We need a partition between a wet grinding room and the machine's column. Datum: the column's face and middle; height 0 lies 67 mm above the tray.

- Column: 370 mm wide, M5 threads at ±172 and heights 60, 360 and 660.
- Two rails and their shoulders stand on it within ±150, from height 148 to 688. Their carriages run 5.5 mm before the face, and a motor stands above.
- A bellows, 340 mm wide and 66 mm deep, stands at height 2 before the column. Its screws are at ±60, 81 mm out.
- A spray shield's feet are screwed at ±183, 73 mm out.
- A cover before the motor is screwed at ±168, heights 728 and 918.
- Side liners are screwed at heights 100, 450 and 800: the front one 335 mm from the middle, the rear one to a face 355 mm from it, 12 mm out.
- The slide's cover has a cheek on each side, out to ±175, which ends 7 mm before the face. Beside each, at ±180 and heights 8 to 818, an angle is welded to the wall and reaches 27 mm out.
- The front door slides open past the wall. Its inner edge runs 356 mm from the middle.

The tray's basin starts 21 mm out. The room is 796 mm wide and its roof is at 961. Forty a year.

The wall must stop slurry yet let the slide through. It is one blank of 2 mm stainless 304, laser-cut, folded and coated. At 2 mm it leaves 3.5 mm behind the carriages.

A window 304 mm wide opens from height 140 to the top. The rails and shoulders with their 150 mm half-width fit inside it and start above its lower edge. An open top lets the motor's parts pass; the separate cover closes that end. Beside the slide, the welded angles overlap the cheeks by 20 mm.

At the foot a shelf folds out 90 mm. It carries the bellows and the spray shield's feet, and its edge lies 69 mm beyond the start of the basin, so it drips there. Its corners are welded tight. Side flanges of 50 mm stiffen the 945 mm high sheet, and the rear one takes that liner's screws. The wall is 710 mm wide, which puts this flange at 355 mm. The front one clears the sliding door by 1 mm, so no screw head may stand out from it. Six M5 screws hold it to the column.

CAD program (CadQuery, mm):

```python
"""Splash wall. The origin lies on the column's face, in its middle, at height 0; x runs to the front, y up, z out into the room."""

import cadquery as cq

SHEET = 2
COLUMN_X = 246
BLOCK_H = 36
SADDLE = (35, 347, 410)
SADDLE_BACK = COLUMN_X - BLOCK_H
SADDLE_X = SADDLE_BACK - SADDLE[0]
SPLASH_Z, SPLASH_W, SPLASH_H, SPLASH_WINDOW, SPLASH_BAND, SHELF = 962, 710, 945, 304, 140, 90
SPLASH_SIDE = 50  # its side flanges
SHIELD_SCREWS = [(x, z - SPLASH_Z) for x in (-168, 168) for z in (1690, 1880)]
SPLASH_SCREWS = [(y, z) for y in (-172, 172) for z in (60, 360, 660)]
LINER_SCREWS = (100, 450, 800)
LINER_SCREW_OFF = 12
POCKET_SCREW_Y = 335
BELLOWS_SCREWS = (-60, 60)
SPRAY_SCREWS = [(173, -183), (173, 183)]
CLEAR = {3: 3.4, 4: 4.5, 5: 5.5, 6: 6.6, 8: 9, 10: 11, 12: 13.5, 16: 17.5}  # ISO 273
NY = (0, -1, 0)


def fold(middle, out, length, depth, t, grow=0):
    """A flange on a sheet that lies between z = 0 and t. middle: on its outer face; out: where that face looks.
    grow widens it past the bend to close a corner."""
    along = cq.Vector(*out).cross(cq.Vector(0, 0, 1))
    frame = cq.Plane(origin=(*middle, 0), xDir=out, normal=along)
    end = 2 * t + 1
    bend = (
        cq.Workplane(frame)
        .moveTo(-end, 0)
        .lineTo(-2 * t, 0)
        .tangentArcPoint((0, 2 * t), relative=False)
        .lineTo(0, end)
        .lineTo(-t, end)
        .lineTo(-t, 2 * t)
        .tangentArcPoint((-2 * t, t), relative=False)
        .lineTo(-end, t)
        .close()
        .extrude(length / 2, both=True)
    )
    leg = (
        cq.Workplane(frame)
        .center(-t / 2, (end + depth) / 2)
        .rect(t, depth - end)
        .extrude(length / 2 + grow, both=True)
    )
    return bend.union(leg)


t = SHEET
window = (
    cq.Workplane("XY")
    .box(SPLASH_WINDOW, SPLASH_H, 4 * t)
    .edges("|Z")
    .fillet(5)
    .translate((0, SPLASH_BAND + SPLASH_H / 2, 0))
)
splash = (
    cq.Workplane("XY")
    .center(0, (2 * t + SPLASH_H) / 2)
    .rect(SPLASH_W - 4 * t, SPLASH_H - 2 * t)
    .extrude(t)
    .cut(window)
)

# the shelf carries the bellows and drips into the tray; its corners are welded tight
splash = splash.union(fold((0, 0), NY, SPLASH_W - 4 * t - 1, SHELF, t, grow=t + 0.3))
for side in (-1, 1):
    splash = splash.union(
        fold((side * SPLASH_W / 2, SPLASH_H / 2), (side, 0, 0), SPLASH_H - 4 * t - 1, SPLASH_SIDE, t, grow=t + 0.3)
    )

wall_holes = (
    cq.Workplane("XY")
    .pushPoints(SPLASH_SCREWS + SHIELD_SCREWS + [(POCKET_SCREW_Y, y) for y in LINER_SCREWS])
    .circle(CLEAR[5] / 2)
    .extrude(t)
)
shelf_holes = (
    cq.Workplane("XZ")
    .pushPoints([(x, COLUMN_X - SADDLE_X + 10) for x in BELLOWS_SCREWS] + [(y, COLUMN_X - x) for x, y in SPRAY_SCREWS])
    .circle(CLEAR[5] / 2)
    .extrude(-t)
)
side_holes = (
    cq.Workplane("YZ", origin=(-SPLASH_W / 2, 0, 0))
    .pushPoints([(y, LINER_SCREW_OFF) for y in LINER_SCREWS])
    .circle(CLEAR[5] / 2)
    .extrude(t)
)

result = splash.cut(wall_holes).cut(shelf_holes).cut(side_holes)
```
